Two cheeks carry an ROV's tilting camera pod; one also houses its worm gear. One design serves both sides. Origin: tilt axis on the hull's mid-plane; x forward, z outward, y toward the worm.

- Front plate at x −60: M4 at z 35.5 and 45, y 0; 3 mm dowels at (y −21, z 35) and (7.5, 34.5); 7.3 wire sleeve at (−16, 43.5).
- Pod: 68 across, a round recess 32 across in each side down to z 24, rear corner swinging at 53.
- Bearing 12 × 21 × 5 from z 34.5; seal liner 17, flange 20 × 1, pressed in from the pod side at z 28.
- Wheel: 25.2 across, z 40.6 to 50.6.
- Worm: 9.2 across, at y 16, z 43.5; bush 6 × 6 from x 11 to 17.
- Cover at z 53: M2 at (28.5, 0), (0, ±28.5), (−28, ±28.5), (−55, ±28.5).
- Dry inside, 3 bar outside; 2 N m. 40 a year.

The part is a sealed gear case and a bearing bracket in one. I mill it from 6061-T6 plate, with gear case and bearing seat in the same set-up, and hard anodise it.

The outline is a D: radius 32 about the tilt axis, then straight back to the plate. The gear cavity is 45 wide and follows the cover's O-ring, so the groove keeps a whole inner wall. Its floor is 2.5 mm thick; as a clamped strip it sees 0.5 × 0.3 × 45² / 2.5² = 49 MPa. Ahead of the worm the cavity stops at x 11, and the solid metal there holds the worm's bush.

Toward the pod the inner face steps back to z 36, 2 mm clear of it. A 26 mm boss reaches in to z 28, to give the seals length, and so does the foot. The foot is 10 mm thick, so its face lies 50 behind the axis; that far out the round pod's rear edge swings on only about 45 and clears it.

A second O-ring groove in the foot surrounds screws, dowels, worm and wires, so none of them needs its own seal.

The part in FreeCAD (millimetres):

```python
"""Cheek."""

import FreeCAD as App
import Part
from FreeCAD import Vector

PITCH = {2: 0.4, 2.5: 0.45, 3: 0.5, 4: 0.7, 5: 0.8, 6: 1}
LEAD_IN = 0.5
FACE_GROOVE = 1.15
TILT_Y = -60
CHEEK_R, CHEEK_BOSS, CHEEK_STEP, CHEEK_IN, CHEEK_OUT, CHEEK_FOOT = 32, 28, 36, 40, 53, 10
COVER_PCR = 28.5
COVER_SCREWS = [(COVER_PCR, 0), *((x, s * COVER_PCR) for x in (0, -28, -55) for s in (1, -1))]
CAVITY_FLOOR, CAVITY_HALF, CAVITY_FRONT, COVER_SEAL_R = 38.5, 22.5, 11, 24.8
CHEEK_SCREWS, CHEEK_DOWELS, BASE_SEAL = (35.5, 45), ((35, -21), (34.5, 7.5)), (55, 19.5, 40.5)  # two dowels line up the worm's bush with its bearings
TILT_BEARING = 34.5
LINER_D = 17
LINER_FLANGE = (20, 1)
MODULE = 0.6
WHEEL_TEETH = 40
WORM_D = 8
WORM_X = 43.5
WORM_Z = (MODULE * WHEEL_TEETH + WORM_D) / 2
DOWN, UP = Vector(0, 0, -1), Vector(0, 0, 1)
INWARD = Vector(1, 0, 0)  # into the face that meets the front plate


def drilled(d, deep, at, way=DOWN):
    return Part.makeCylinder(d / 2, deep, at, way)


def tapped(d, deep, at, way=DOWN, pitch=None):
    """A blind tapped hole, with room for the tap's lead under it."""
    pitch = pitch or PITCH[d]
    return [
        drilled(d, deep, at, way),
        drilled(round(d - pitch + 0.01, 1), deep + 1.5 * pitch + 0.2, at, way),
    ]


def led_in(d, at, way=DOWN, by=LEAD_IN):
    """The chamfer at the mouth of a bore that an O-ring enters."""
    return Part.makeCone(d / 2 + by, d / 2, by, at, way)


def edges_along(shape, axis):
    """The straight edges of a prism that run along an axis."""
    return [e for e in shape.Edges if isinstance(e.Curve, Part.Line) and abs(e.tangentAt(e.FirstParameter).dot(axis)) > 0.999]


def d_shape(r, back, low, high, corner=0):
    """A cheek's outline: round about the tilt axis, straight back from it."""
    sides = Part.makePolygon([Vector(0, r, low), Vector(back, r, low), Vector(back, -r, low), Vector(0, -r, low)])
    nose = Part.Arc(Vector(0, -r, low), Vector(r, 0, low), Vector(0, r, low)).toShape()
    shape = Part.Face(Part.Wire(sides.Edges + [nose])).extrude(Vector(0, 0, high - low))
    if corner:
        shape = shape.makeFillet(corner, [e for e in edges_along(shape, UP) if abs(e.CenterOfMass.x - back) < 0.01])
    return shape


def cover_seal(grow=0):
    return d_shape(COVER_SEAL_R + grow, TILT_Y + 5.5 - grow, CHEEK_OUT - FACE_GROOVE, CHEEK_OUT, 4 + grow)


def base_seal(grow=0):
    wide, high = BASE_SEAL[0] + 2 * grow, BASE_SEAL[1] + 2 * grow
    shape = Part.makeBox(FACE_GROOVE, wide, high, Vector(TILT_Y, -wide / 2, BASE_SEAL[2] - high / 2))
    return shape.makeFillet(4 + grow, edges_along(shape, INWARD))


inner = TILT_Y + CHEEK_FOOT
cheek = d_shape(CHEEK_R, TILT_Y, CHEEK_IN, CHEEK_OUT)

step = d_shape(CHEEK_R - 6, TILT_Y, CHEEK_STEP, CHEEK_IN)
step = step.fuse(Part.makeBox(CHEEK_FOOT, 2 * CHEEK_R, CHEEK_IN - CHEEK_STEP, Vector(TILT_Y, -CHEEK_R, CHEEK_STEP))).removeSplitter()
# the inside corners, that a milling cutter leaves round
step = step.makeFillet(5.2, [
    e for e in edges_along(step, UP)
    if abs(e.CenterOfMass.x - inner) < 0.01 and abs(abs(e.CenterOfMass.y) - (CHEEK_R - 6)) < 0.01
])

foot = Part.makeBox(CHEEK_FOOT, 2 * CHEEK_R, CHEEK_IN - CHEEK_BOSS, Vector(TILT_Y, -CHEEK_R, CHEEK_BOSS))
boss = Part.makeCylinder(13, CHEEK_STEP - CHEEK_BOSS, Vector(0, 0, CHEEK_BOSS))  # seal boss
for part in (step, foot, boss):
    cheek = cheek.fuse(part).removeSplitter()

# it follows the cover's seal, so the groove keeps its inner wall all round
cavity = d_shape(CAVITY_HALF, inner, CAVITY_FLOOR, CHEEK_OUT)
cavity = cavity.cut(Part.makeBox(CHEEK_R, 2 * CHEEK_R, CHEEK_OUT - CAVITY_FLOOR + 2, Vector(CAVITY_FRONT, -CHEEK_R, CAVITY_FLOOR - 1)))
cavity = cavity.makeFillet(3.2, [e for e in edges_along(cavity, UP) if abs(e.CenterOfMass.x) > 1])

cuts = [
    cavity,
    Part.makeCylinder(14, CHEEK_OUT - CAVITY_FLOOR, Vector(0, 0, CAVITY_FLOOR)),
    drilled(21, CAVITY_FLOOR - TILT_BEARING, Vector(0, 0, CAVITY_FLOOR)),  # bearing 6801
    drilled(LINER_D, CAVITY_FLOOR - CHEEK_BOSS, Vector(0, 0, CAVITY_FLOOR)),
    drilled(LINER_FLANGE[0] + 0.5, LINER_FLANGE[1], Vector(0, 0, CHEEK_BOSS), UP),
    led_in(LINER_D, Vector(0, 0, CHEEK_BOSS + LINER_FLANGE[1]), UP),
    cover_seal(1.05).cut(cover_seal(-1.05)),
    base_seal(1.05).cut(base_seal(-1.05)),
]
for x, y in COVER_SCREWS:
    cuts += tapped(2, 5.5, Vector(x, y, CHEEK_OUT))
for z in CHEEK_SCREWS:
    cuts += tapped(4, 7.1, Vector(TILT_Y, 0, z), INWARD)
for y, z, d, deep in ((WORM_Z, WORM_X, 9.8, CHEEK_FOOT + 3), (WORM_Z, WORM_X, 6, CAVITY_FRONT + 7 - TILT_Y), (-WORM_Z, WORM_X, 7, CHEEK_FOOT + 3), *((y, z, 3.03, 6) for z, y in CHEEK_DOWELS)):
    cuts.append(drilled(d, deep, Vector(TILT_Y, y, z), INWARD))  # worm, its bush, wires, dowels

for tool in cuts:
    cheek = cheek.cut(tool)

result = cheek.removeSplitter()
Part.show(result)
```
